- One of two pivots on which a robot's hand tilts 120° each way. A motor lead passes through it, with a plug grip 30 mm across.
- Datum: the pivot axis at the inner side of this part's bearing shoulder; z outward.
- Hand: a recess of 80.06 mm, floor at z = −40, 4 mm deep. M10 threads on Ø56 at 0°, ±36°, 180° and 180° ± 36°.
- Taper roller bearing, 80 mm bore, 20 mm wide, with a 1 mm shim between it and the shoulder.
- Lip seals: for an 80 mm shaft from z = −32 to −22, and for a 90 mm shaft from z = 0.5 to 12.5.
- An 8 mm gauge pin enters the outer face 35 mm from the axis, at −90°.
- About 9 kN radial and 4.5 kN axial.
- 2,000 a year.

Everything here is round about one axis and two seals run on it, so the part is turned from hollow bar and ground. 42CrMo4 gives the bearing seat and seal tracks a hard, tough base.

The bore is 32 mm, so the 30 mm plug grip passes with 1 mm all round. The journal is 80.02 mm. It centres in the hand's recess, then carries the inner seal and the bearing. At z = 0 it steps up to 90 mm, which makes both the shoulder for the shim and the track of the outer seal. That collar is 15 mm long, so the seal lies wholly on it.

Six 11 mm holes run the full 55 mm length. On the 56 mm circle they leave 6.5 mm of wall toward the bore and the same toward the journal.

The screws stand in two groups of three. The gauge hole, 8 mm deep, fits in the gap between them. The bore's mouth on the outer face is bevelled for the lead.

The part in CadQuery (millimetres):

```python
"""Wrist trunnion."""

import math
import cadquery as cq


def polar(radius, angle, about=(0, 0)):
    return about[0] + radius * math.cos(math.radians(angle)), about[1] + radius * math.sin(math.radians(angle))


BIG_JOURNAL = 0.024
TILT_SHIM = 1
CLEAR = {3: 3.4, 4: 4.5, 5: 5.5, 6: 6.6, 8: 9, 10: 11, 12: 13.5, 16: 17.5}
DRILL_POINT = 0.182
ZERO_PIN = 8

TILT_BEARING = {"bore": 80, "outside": 110, "width": 20, "cup": 16}
TRUNNION_SEAL = {"bore": 90, "outside": 110, "width": 12}
CHEEK_FACE = 110
TILT_CUP = 89
TILT_SIDE = 74
TILT_PILOT = 4
HUB_CIRCLE = 56
TRUNNION_FLANGE = 15
HUB_SCREWS = (-36, 0, 36, 144, 180, 216)


def turned(profile):
    """(radius, height) revolved about Z."""
    return cq.Workplane("XZ").polyline(profile).close().revolve(360, (0, 0, 0), (0, 1, 0))


def zero_hole(at, depth=ZERO_PIN):
    """Each joint has one in both of its links. They line up when the axis stands at zero, and only then do the two pins of the calibration gauge go in."""
    r, drill, deep = ZERO_PIN / 2, ZERO_PIN - 0.2, depth + 0.5
    return turned([
        (0, 2), (r, 2), (r, -depth), (drill / 2, -depth),
        (drill / 2, -deep), (0, -deep - drill * DRILL_POINT),
    ]).translate(at)


HUB_END = TILT_SIDE - TILT_PILOT - CHEEK_FACE
HUB_SHOULDER = TILT_CUP + TILT_BEARING["width"] - CHEEK_FACE
HUB_R = TRUNNION_SEAL["bore"] / 2
JOURNAL_R = (TILT_BEARING["bore"] + BIG_JOURNAL) / 2
TRUNNION_HUB = [
    (16, HUB_END),
    (TILT_BEARING["bore"] / 2 - 1, HUB_END),
    (JOURNAL_R, HUB_END + 2),
    (JOURNAL_R, HUB_SHOULDER + TILT_SHIM),
    (HUB_R, HUB_SHOULDER + TILT_SHIM),
    (HUB_R, TRUNNION_FLANGE - 2),
    (HUB_R - 1, TRUNNION_FLANGE),
    (18, TRUNNION_FLANGE),
    (16, TRUNNION_FLANGE - 2),
]

result = (
    turned(TRUNNION_HUB)
    .faces(">Z").workplane(origin=(0, 0, 0))
    .pushPoints([polar(HUB_CIRCLE / 2, a) for a in HUB_SCREWS])
    .hole(CLEAR[10])
    .cut(zero_hole((0, -HUB_R + 10, TRUNNION_FLANGE)))
)
```
